This upright stands in a rear corner of a welded kiosk frame; 600 are needed a year. With heights taken from the floor, it reaches from the bottom cross rail at 111.5 mm to the top one at 1,868.5 mm, and rails at 883 mm meet its front and inner faces. The rear panel hangs on its rear face by M5 screws on the centre line at 280, 600, 1,150 and 1,700 mm, driven from outside with no access behind. Two doors, the lower of up to 10 kg and the upper of up to 15 kg, swing on tabs on its front face, with pivots at 127, 781, 938 and 1,821 mm; someone may press down with 200 N on a door's free edge, 841 mm from the pivots. Indoors, with wet mopping.

The worst load is at the lower door's top pivot. Weight and push give (98 × 0.42 + 200 × 0.84) / 0.654 = 320 N there, 102 mm below the rail joint, so at most 33 N m. Steel tube 40 × 30 × 2 has a section modulus of about 2,400 mm³ in that direction, which gives some 14 MPa.

Strength therefore doesn't set the wall. Two millimetres is enough to weld to and to grip a blind rivet nut, which can be set from one side. Four holes of 7 mm, countersunk to 9, let the nuts' heads lie flush so that the panel seats on the tube.

The post is sawn square to 1,757 mm and drilled in a jig. Left and right are the same piece, because the holes lie on the centre line.

CAD program (build123d, mm):

```python
"""Rear post."""

from math import radians, tan
from build123d import *

BACK = (0, 1, 0)
UP = (0, 0, 1)
CUT = Mode.SUBTRACT
DRAFT = 1
FLOOR = 80
ROOF = 1900
SKIN = 1.5
TUBE_W = 40
TUBE_H = 30
TUBE_T = 2
TUBE_R = 4
POST_Z = (FLOOR + SKIN + TUBE_H, ROOF - SKIN - TUBE_H)
STUD_Z = (280, 600, 1150, 1700)
RIVET_NUT_D = 7
RIVET_NUT_HEAD = 9


def at(point, way=UP, x_dir=None):
    return Location(Plane(origin=point, x_dir=x_dir, z_dir=way))


def both(half):
    return -half, half


def lean(limits, draft=DRAFT):
    return abs(limits[1] - limits[0]) * tan(radians(draft))


def pad(x, y, z, r=0, about="z", mode=Mode.ADD, draft=0):
    """Extrudes a rectangle between the limits given; r rounds the corners that run along the axis named. With a draft it narrows toward its second limit."""
    plane, u, v, w = {"z": (Plane.XY, x, y, z), "x": (Plane.YZ, y, z, x), "y": (Plane.ZX, z, x, y)}[about]
    sections = []
    for level, less in zip(w, (0, lean(w, draft))) if draft else [(min(w), 0)]:
        with BuildSketch(plane.offset(level)) as face:
            with Locations((sum(u) / 2, sum(v) / 2)):
                size = abs(u[1] - u[0]) - 2 * less, abs(v[1] - v[0]) - 2 * less
                RectangleRounded(*size, r - less) if r else Rectangle(*size)
        sections.append(face.sketch)
    loft(sections, ruled=True, mode=mode) if draft else extrude(sections[0], amount=abs(w[1] - w[0]), mode=mode)


def drill(places, d, depth, start=0, mode=CUT):
    """A hole at each place, from start to depth under it; a boss if it is added."""
    with Locations(*[p * Pos(0, 0, -start) for p in places]):
        Cylinder(d / 2, depth - start, align=(Align.CENTER, Align.CENTER, Align.MAX), mode=mode)


def box_tube(length, axis, w=TUBE_W, h=TUBE_H):
    """Stock tube about the origin: w lies along y in posts and cross rails, along x in long rails."""
    sizes = lambda a, b: {"x": (length, both(a / 2), both(b / 2)), "y": (both(a / 2), length, both(b / 2)), "z": (both(b / 2), both(a / 2), length)}[axis]
    pad(*sizes(w, h), TUBE_R, axis)
    pad(*sizes(w - 2 * TUBE_T, h - 2 * TUBE_T), TUBE_R - TUBE_T, axis, CUT)


def rivet_nut_seats(places):
    drill(places, RIVET_NUT_D, TUBE_T)
    with Locations(*places):
        Cone(RIVET_NUT_D / 2, RIVET_NUT_HEAD / 2, (RIVET_NUT_HEAD - RIVET_NUT_D) / 2, align=(Align.CENTER, Align.CENTER, Align.MAX), mode=CUT)


with BuildPart() as post:
    box_tube(POST_Z, "z")
    rivet_nut_seats([at((0, TUBE_W / 2, z), BACK) for z in STUD_Z])

result = post.part
```
